The rear right corner of a drone's frame joins two beams, a leg and a folding arm; turned over, it serves the front right, so 4,000 are needed a year. From the crossing of the beams' axes, x outboard, y rearward, z up: 30 x 60 x 2 mm tubes start 32 mm away toward -x and -y, each with two crosswise M6 bolts 56 mm out at z ±19; the arm butts 80 mm out, 33.4° from x, and swings 126° on an 8 mm pin 38 mm to its forward side, dropped 16°, through a 38 mm high knuckle, beyond which the arm's side lies in line with the pin's axis; a latch eye, 14 x 7 mm, turns on a parallel 6 mm pin 39 mm to the other side, 13 mm behind that face; the leg takes M5 screws at (15, -15) and (-19, 9); at the front, the second hole's twin in the upper face takes a screw of the nose cover. The arm brings 228 N m upward and stays folded by friction; cables with 8 mm plugs run inside.

Four members meet at odd angles under heavy bending, so I forge the node in 6061-T6 and mill only the spigots and the hinge. The die parts at mid-height, with 3° draft, and pockets 11 mm deep lighten both faces.

Each spigot is 25.7 x 55.7 mm and 48 mm long. That leaves 0.15 mm a side in the tube for adhesive, and the M6 bolts cross at half its length. A 21 mm bore through each spigot meets a 24 mm bore from the arm, wide enough for the plugs. The arm's end opens to 40 mm for an edge bush.

Two lugs, each about 10 mm thick, straddle the knuckle. One is bored 11.1 mm for a sliding bush, so the pin's nut can press the knuckle against the other lug and set the folding friction. The heel behind the lugs stops the arm at 126°. An 8 mm slot takes the latch eye.

The M5 holes are tapped in both faces, because the piece is also used upside down.

The model, in CadQuery:

```python
"""Right node."""

import cadquery as cq
from math import atan2, cos, degrees, radians, sin, tan

UP, BOTH = (0, 0, 1), (-1, 1)
CLEAR = {3: 3.4, 4: 4.5, 5: 5.5, 6: 6.6}  # clearance holes
FORGE_DRAFT = 3
TIGHT = 0.02  # off the seat of the latch eye's pin
LEAD_IN = 1  # chamfer on spigots and cable ways
MOTOR_X = 742
MOTOR_Y = 689
NODE_X, NODE_Y = 160, 305
ARM_ANGLE = degrees(atan2(MOTOR_Y - NODE_Y, MOTOR_X - NODE_X))
BEAM_W = 30
BEAM_H = 60
BEAM_WALL = 2
SHOULDER, SPIGOT_L, SPIGOT_PLAY, SPIGOT_R, SPIGOT_BORE = 32, 48, 0.3, 2, 21  # the play is the bond line
SPIGOT_BOLT_IN, SPIGOT_BOLT_Z = SPIGOT_L / 2, 19
HINGE_AT, HINGE_ROLL, FOLD = 80, 16, 126  # the roll folds front arms up and rear arms down
PIN_Y = 38
PIN_D = 8
LUG_R = 10
LUG_Z = 29
LUG_FACES, SLIDING_BORE = (-19, 19.3), 11.1  # a bush slides in one lug, so that the pin's nut presses the knuckle on the other
HEAD_BACK, RECESS_X, RECESS_Y = -26, -11, 25.5
HEEL_Y = PIN_Y + RECESS_X * tan(radians(FOLD))
LEG_HALF, NECK_PIN_SIDE, NECK_LATCH_SIDE, FORGE_STOCK = 16.5, 30, 23, 2.6
NODE_BORE, HEAD_BORE, HEAD_BORE_DEPTH = 24, 40, 22  # cable ways
POCKET_DEPTH = 11
BOLT_Y = -39
EYE_X = -13
EYE_W = 7
KEEPER_Y = -30.3
KEEPER_X = -22
SKID_LEAN = 7.7
LEG_RAKE = 10.7
LEG_IN = (-2, -3)  # the leg's axis under the node's middle
SOCKET_SCREW = 21


def outline(work, corners):
    """A closed wire on a workplane from its corners, (x, y) or (x, y, radius)."""
    points = [cq.Vector(*c[:2]) for c in corners]
    for i, corner in enumerate(corners):
        before, here, after = points[i - 1], points[i], points[(i + 1) % len(points)]
        go = work.lineTo if i else work.moveTo
        if len(corner) < 3 or not corner[2]:
            work = go(here.x, here.y)
            continue
        a, b = (before - here).normalized(), (after - here).normalized()
        half = a.getAngle(b) / 2
        run, crown = corner[2] / tan(half), corner[2] / sin(half) - corner[2]
        start = here + a * run
        work = go(start.x, start.y).threePointArc(here + (a + b).normalized() * crown, here + b * run)
    return work.close()


def oblong(w, h, r=0, at=(0, 0)):
    return [(at[0] + i * w / 2, at[1] + j * h / 2, r) for i, j in ((-1, -1), (1, -1), (1, 1), (-1, 1))]


def polar(r, angle):
    return r * cos(radians(angle)), r * sin(radians(angle))


def slab(corners, start, end, draft=0, on="XY"):
    """An outline drawn from one height to another; with draft it narrows on the way."""
    return outline(cq.Workplane(on).workplane(offset=start), corners).extrude(end - start, taper=draft)


def pillow(corners, height, draft, on="XY"):
    """An outline drawn both ways from a parting plane, with draft."""
    half = slab(corners, 0, height, draft, on)
    return half.union(half.mirror("XY"))


def drill(part, bores):
    cylinders = [cq.Solid.makeCylinder(d / 2, depth, cq.Vector(at), cq.Vector(along)) for at, along, d, depth in bores]
    return part.cut(cq.Workplane().newObject(cylinders))


def countersink(at, along, d):
    """The lead-in at the mouth of a hole."""
    return cq.Solid.makeCone(d / 2 + LEAD_IN, d / 2 - LEAD_IN, 2 * LEAD_IN, at, along)


def hinge_plane():
    """The butt face of the arm hinge, from the middle of its node."""
    c, s = polar(1, ARM_ANGLE)
    along = cq.Vector(c, s, 0)
    to_pin = cq.Vector(s, -c, 0) * cos(radians(HINGE_ROLL)) - cq.Vector(0, 0, sin(radians(HINGE_ROLL)))
    return cq.Plane(along * HINGE_AT, along, along.cross(to_pin))


def end_on(plane):
    """The plane across the X axis of another: its x is that plane's Y, its y that plane's Z."""
    return cq.Plane(plane.origin, plane.yDir, plane.xDir)


LEG_WAY = cq.Vector(-sin(radians(SKID_LEAN)), -tan(radians(LEG_RAKE)), cos(radians(SKID_LEAN))).normalized()
LEG_ACROSS = cq.Vector(UP).cross(LEG_WAY).normalized()
LEG_SCREWS = [cq.Vector(*LEG_IN) + LEG_ACROSS * (i * SOCKET_SCREW) for i in BOTH]
ARM_PLANE = cq.Plane((0, 0, 0), (*polar(1, ARM_ANGLE), 0), UP)
HINGE = hinge_plane()
SPIGOT_PLANES = [cq.Plane((-SHOULDER, 0, 0), (0, 1, 0), (-1, 0, 0)), cq.Plane((0, -SHOULDER, 0), (1, 0, 0), (0, -1, 0))]
SPIGOT = (BEAM_W - 2 * BEAM_WALL - SPIGOT_PLAY, BEAM_H - 2 * BEAM_WALL - SPIGOT_PLAY, SPIGOT_R)
LUG_EDGE = [(LUG_R, RECESS_Y - 4), (LUG_R, PIN_Y + 6, 8), (RECESS_X, HEEL_Y), (HEAD_BACK - 4, HEEL_Y)]
RECESS_R, KEEPER_W = 4, EYE_W + 1
# Bores: at, along, diameter, depth
NODE_WAYS = [
    *((p.toWorldCoords((0, 0, SPIGOT_L)), -p.zDir, SPIGOT_BORE, SPIGOT_L + SHOULDER) for p in SPIGOT_PLANES),
    (HINGE.toWorldCoords((-HEAD_BORE_DEPTH, 0, 0)), -HINGE.xDir, NODE_BORE, HINGE_AT - HEAD_BORE_DEPTH)]
NODE_BORES = [
    *((p.toWorldCoords((SPIGOT[0] / 2, j * SPIGOT_BOLT_Z, SPIGOT_BOLT_IN)), -p.xDir, CLEAR[6], SPIGOT[0]) for p in SPIGOT_PLANES for j in BOTH),
    *((p + cq.Vector(0, 0, j * BEAM_H / 2), (0, 0, -j), 5, 13) for p in LEG_SCREWS for j in BOTH)]
NODE_PIN_BORES = [
    (HINGE.toWorldCoords((x, y, LUG_Z)), -HINGE.zDir, d, depth)
    for x, y, d, depth in ((0, PIN_Y, PIN_D, 2 * LUG_Z), (EYE_X, BOLT_Y, 6 - TIGHT, 2 * LUG_Z),
                           (0, PIN_Y, SLIDING_BORE, LUG_Z - LUG_FACES[1] + 1))]
KEEPER_Z = 15


def node_forging():
    """The right-hand corner node as forged, parted at z = 0."""
    end, face = -SHOULDER - SPIGOT_L - FORGE_STOCK, HINGE_AT + FORGE_STOCK
    on_arm = lambda s, n: ARM_PLANE.toWorldCoords((s, n, 0)).toTuple()[:2]
    across = lambda x, n: (x, (n + x * sin(radians(ARM_ANGLE))) / cos(radians(ARM_ANGLE)))
    along = lambda y, n: ((y * cos(radians(ARM_ANGLE)) - n) / sin(radians(ARM_ANGLE)), y)
    body = [(end, -LEG_HALF, 4), (-LEG_HALF, -LEG_HALF, 4), (-LEG_HALF, end, 4), (LEG_HALF, end, 4),
            (*across(LEG_HALF, -NECK_PIN_SIDE), 5), (*on_arm(HINGE_AT - 14, -NECK_PIN_SIDE), 4),
            (*on_arm(HINGE_AT - 14, NECK_LATCH_SIDE), 4), (*along(LEG_HALF, NECK_LATCH_SIDE), 8), (end, LEG_HALF, 4)]
    head = [(HINGE_AT + HEAD_BACK, 51, 8), (HINGE_AT + HEAD_BACK, -63, 6), (HINGE_AT - 10, -63, 10), (face + LUG_R, -52, 10),
            (face + LUG_R, -16, 4), (face, -8, 4), (face, 51, 5)]
    section = [(-60, -KEEPER_Z), (-32, -KEEPER_Z, 4), (-16, -LUG_Z, 10), (85, -LUG_Z), (85, LUG_Z), (-16, LUG_Z, 10),
               (-32, KEEPER_Z, 4), (-60, KEEPER_Z)]
    part = (
        pillow(head, 45, FORGE_DRAFT, ARM_PLANE)
        .intersect(slab(section, -40, 30, on=end_on(HINGE)))
        .union(pillow(body, BEAM_H / 2, FORGE_DRAFT))
    )
    for corners in ([(14, -14, 4), (47, -25, 4), (47, 4, 4)], [(0, 3, 4), (12, -6, 4), (50, 17, 3), (4, 17, 4)]):
        pocket = slab(corners, -BEAM_H / 2, POCKET_DEPTH - BEAM_H / 2, 2 * FORGE_DRAFT, ARM_PLANE)
        part = part.cut(pocket).cut(pocket.mirror("XY"))
    return part


def make_right_node():
    face = end_on(HINGE)
    part = node_forging()
    for plane, tip in zip(SPIGOT_PLANES, ("<X", "<Y")):
        spigot = slab(oblong(*SPIGOT), 0, SPIGOT_L, on=plane)
        part = part.cut(slab(oblong(2 * LEG_HALF + 4, BEAM_H + 4), 0, SPIGOT_L + 5, on=plane).cut(spigot))
        part = part.faces(tip).edges().chamfer(LEAD_IN)
    # Butt face, the knuckle's recess between the lugs, the eye bolt's slot and the mouth of the cable way
    part = (
        part.cut(slab(oblong(100, 100, at=(RECESS_Y + 2 - 50, 0)), 0, 20, on=face))
        .cut(slab(oblong(60, LUG_FACES[1] - LUG_FACES[0], RECESS_R, (RECESS_Y + 30, sum(LUG_FACES) / 2)), RECESS_X, 20, on=face))
        .cut(slab(oblong(40, KEEPER_W, 3, (KEEPER_Y - 20, 0)), KEEPER_X, 1, on=face))
        .cut(cq.Workplane(face).workplane(offset=-HEAD_BORE_DEPTH).circle(HEAD_BORE / 2).extrude(HEAD_BORE_DEPTH + 1))
    )
    for at, along, d, _ in NODE_WAYS:
        part = part.cut(cq.Workplane(obj=countersink(at, along, d)))
    part = part.cut(slab([*LUG_EDGE, (HEAD_BACK - 4, 90), (30, 90), (30, RECESS_Y - 4)], -40, 40, on=HINGE))
    part = drill(part, [*NODE_WAYS, *NODE_BORES])
    return drill(part, NODE_PIN_BORES)


result = make_right_node()
```
